Needle hubs twist into this sleeve around a dispensing adapter's sealing cone. Heights are from the sleeve's foot.

- It sits on a shoulder 9.5 mm across, around a brass spigot 7.010 to 7.025 mm in diameter and 3.7 mm high. The spigot's root radius is 0.2 mm, its top radius 0.15 mm; most of it has a 5 mm bore.
- The cone's tip, at 13.0 mm, must stand out at least 2.1 mm, with the first lock thread within 3.2 mm of it.
- Hub lugs are 7.78 mm across, the barrel up to 6.73 mm; they reach down to 6.2 mm.
- Lock thread: right hand, two starts, lead 5 mm, root 7.9 to 8.1 mm, crests 6.8 to 7.2 mm.
- It must not move under 120 N of pull or 0.17 N m.
- Drips must escape at the spigot's top.
- Solvents and steam at 121 °C; 20,000 needed yearly.

Friction alone can hold this sleeve if the seat is accurate. I ream it to finish at 6.990 to 7.000 mm over 5 µm of nickel, 0.010 to 0.035 mm tight. Allowing 0.003 mm for smoothing, the loosest pair has about 15 MPa of contact and holds 15 × π × 7 × 3.15 × 0.15 = 156 N. The hub's pull and twist together ask for 130 N.

Brass C360 matches the spigot, so steam does not loosen the fit. The sleeve is turned from round bar, with seat and foot cut in one chucking. A 30° lead-in, 0.4 mm long, clears the spigot's root radius.

At 10.7 mm long, it leaves 2.3 mm of cone showing. The 9.5 mm outside leaves 0.75 mm behind the thread root. The thread stops just above the seat.

Two sawn slots, 2 mm wide, start level with the spigot's top and drain it. They end at 5.7 mm, below the deepest lugs.

The model, in build123d:

```python
"""Collar."""

from math import atan, ceil, degrees, radians, tan
from build123d import *

PIPE_LEN = 15
HEX_LEN = 7.5
COLLAR_D, COLLAR_LEN, COLLAR_DEPTH = 9.5, 11.5, 7
FOOT_R, RIM_R, MOUTH_D = 0.8, 0.2, 8.5
LOCK_ROOT_D, LOCK_CREST_D, LOCK_LEAD, LOCK_STARTS = 8, 7, 5, 2
LOCK_ROOT_FLAT, LOCK_FLANK = 1.7, 25
LOCK_THREAD_LEN = 5.7
SLOT_W, SLOT_AF = 2, 5.2  # the slots drain the collar at its floor
SLOTS = 2
LEAD_IN, LEAD_IN_ANGLE = 0.4, 30  # in the collar's foot
HEX_TOP = PIPE_LEN + HEX_LEN
MOUTH = HEX_TOP + COLLAR_LEN
FLOOR = MOUTH - COLLAR_DEPTH
SHOULDER = HEX_TOP + FOOT_R
LOCK_HEIGHT = (LOCK_ROOT_D - LOCK_CREST_D) / 2
MOUTH_CHAMFER = (MOUTH_D - LOCK_CREST_D) / 2
SLEEVE_LEN, SPIGOT_LEN = MOUTH - SHOULDER, FLOOR - SHOULDER
LEAD_IN_D = LOCK_CREST_D + 2 * LEAD_IN * tan(radians(LEAD_IN_ANGLE))


def groove_turn(root_d, z, lead, flat, flank, height, taper=0):
    """One right-hand turn of a thread's groove, rising from z; height is negative in an inside thread."""
    r, reach = root_d / 2, 1.05 * height
    half = flat / 2 + abs(reach) * tan(radians(flank))
    with BuildPart() as groove:
        with BuildLine() as path:
            Helix(lead, lead, r, center=(0, 0, z), cone_angle=degrees(atan(taper / 2)))
        with BuildSketch(Plane.XZ):
            Polygon((r, z - flat / 2), (r + reach, z - half), (r + reach, z + half), (r, z + flat / 2), align=None)
        sweep(path=path.line, is_frenet=True)
    return groove.part


with BuildPart() as collar:
    # Sleeve with a lead-in at its foot, a rounded rim and a countersunk mouth
    with BuildSketch(Plane.XZ) as section:
        Polygon((LEAD_IN_D / 2, 0), (COLLAR_D / 2, 0), (COLLAR_D / 2, SLEEVE_LEN), (MOUTH_D / 2, SLEEVE_LEN),
                (LOCK_CREST_D / 2, SLEEVE_LEN - MOUTH_CHAMFER), (LOCK_CREST_D / 2, LEAD_IN), align=None)
        fillet(section.vertices().sort_by_distance((COLLAR_D / 2, SLEEVE_LEN))[0], RIM_R)
    revolve(axis=Axis.Z)
    # Two-start lock thread
    for turn in range(ceil(LOCK_THREAD_LEN / LOCK_LEAD)):
        z = SLEEVE_LEN - LOCK_THREAD_LEN + turn * LOCK_LEAD
        groove = groove_turn(LOCK_ROOT_D, z, LOCK_LEAD, LOCK_ROOT_FLAT, LOCK_FLANK, -LOCK_HEIGHT)
        with PolarLocations(0, LOCK_STARTS):
            add(groove, mode=Mode.SUBTRACT)
    # Cross slots, level with the top of the spigot
    with BuildSketch(Plane.XY.offset(SPIGOT_LEN)):
        with PolarLocations(SLOT_AF / 2, SLOTS, start_angle=-90):
            Rectangle(COLLAR_D, COLLAR_D, align=(Align.MIN, Align.CENTER))
    extrude(amount=SLOT_W, mode=Mode.SUBTRACT)

result = collar.part
```
